Each kneading arm of a massage carriage is a flat 5 mm steel plate that wobbles on a ball bearing. I need the piece that joins the two.

Datum is the plate's face. The plate has a 42 mm hole on the bearing's axis and three 4.5 mm screw holes on a 56 mm circle round it. The bearing is 47 mm outside and 12 mm wide, and its inner ring is 32 mm across. A 32 mm collar on the shaft follows directly behind it. The bearing starts at the datum, and the plate itself can hold it on that side.

On one side the eye of a ball link comes within 36 mm of the axis.

Two rollers press on the arm with 75 N in use, and 750 N if someone kneels on them. Sideways they push 75 N at their treads, 132 mm from the axis, 45 times a minute. Dry and dusty; 1,200 a year.

A round seat for a round bearing is turned, here from aluminium 6061, which keeps the swinging arm light.

The hub is 66 mm across, 3 mm clear of the link's eye, and 15 mm long. The bearing lies in a 47 mm bore, 12 mm deep. Behind it a lip of 3 mm closes to 42 mm, the same as the plate's hole. So the outer ring is shut in between lip and plate and needs no circlip, while the inner ring and the 32 mm collar stay free.

Three M4 threads run right through on the 56 mm circle, with 2.5 mm of wall toward the bearing and 3 mm toward the outside. The sideways push makes 75 × 0.132 = 9.9 N m. Across the 42 mm from one screw to the line of the other two, that is about 236 N, little for an M4 thread in aluminium.

CAD program (build123d, mm):

```python
"""Arm hub."""

import math
from collections import namedtuple
from build123d import *

BIG_BEARING = (25, 32, 47, 12)
ARM_HUB_D = 66
ARM_CIRCLE = 56
ARM_EYE = 42
COARSE = {3: 0.5, 4: 0.7, 5: 0.8, 6: 1, 8: 1.25, 12: 1.75}
UP = (Align.CENTER, Align.CENTER, Align.MIN)
Z = Vector(0, 0, 1)
Bore = namedtuple("Bore", "at along d depth pitch blind sink", defaults=(0, False, 0))  # a drilled hole: tapped if it has a pitch, countersunk to sink


def facing(at, z, x=None):
    """The place at a point whose Z looks along z."""
    return Plane(Vector(at), x_dir=x, z_dir=z).location


def tapped(at, along, d, depth, blind=False):
    return Bore(at, along, d, depth, COARSE[d], blind)


def drill(bores):
    for bore in bores:
        with Locations(facing(bore.at, bore.along)):
            Cylinder(bore.d / 2, bore.depth, align=UP, mode=Mode.SUBTRACT)
            if bore.blind:
                Cylinder((bore.d - bore.pitch) / 2, bore.depth + 2 * bore.pitch, align=UP, mode=Mode.SUBTRACT)
            if bore.sink:
                Cone(bore.sink / 2, bore.d / 2, (bore.sink - bore.d) / 2, align=UP, mode=Mode.SUBTRACT)


def ring_of(diameter, count=3, first=0):
    return [(diameter / 2 * math.cos(math.radians(first + 360 * k / count)), diameter / 2 * math.sin(math.radians(first + 360 * k / count))) for k in range(count)]


def turned(profile):
    """The half section of a round piece, from (diameter, z) corners."""
    with BuildSketch(Plane.XZ) as half:
        Polygon(*[(d / 2, z) for d, z in profile], align=None)
    return half.sketch


ARM_HUB_L = BIG_BEARING[3] + 3
ARM_HUB_PROFILE = [(BIG_BEARING[2] + 1, 0), (ARM_HUB_D, 0), (ARM_HUB_D, ARM_HUB_L - 1), (ARM_HUB_D - 2, ARM_HUB_L), (ARM_EYE, ARM_HUB_L), (ARM_EYE, BIG_BEARING[3]), (BIG_BEARING[2], BIG_BEARING[3]), (BIG_BEARING[2], 0.5)]
ARM_SCREWS = ring_of(ARM_CIRCLE)
ARM_HUB_HOLES = [tapped((x, y, 0), Z, 4, ARM_HUB_L) for x, y in ARM_SCREWS]

with BuildPart() as hub:
    revolve(turned(ARM_HUB_PROFILE), Axis.Z)
    drill(ARM_HUB_HOLES)

result = hub.part
```
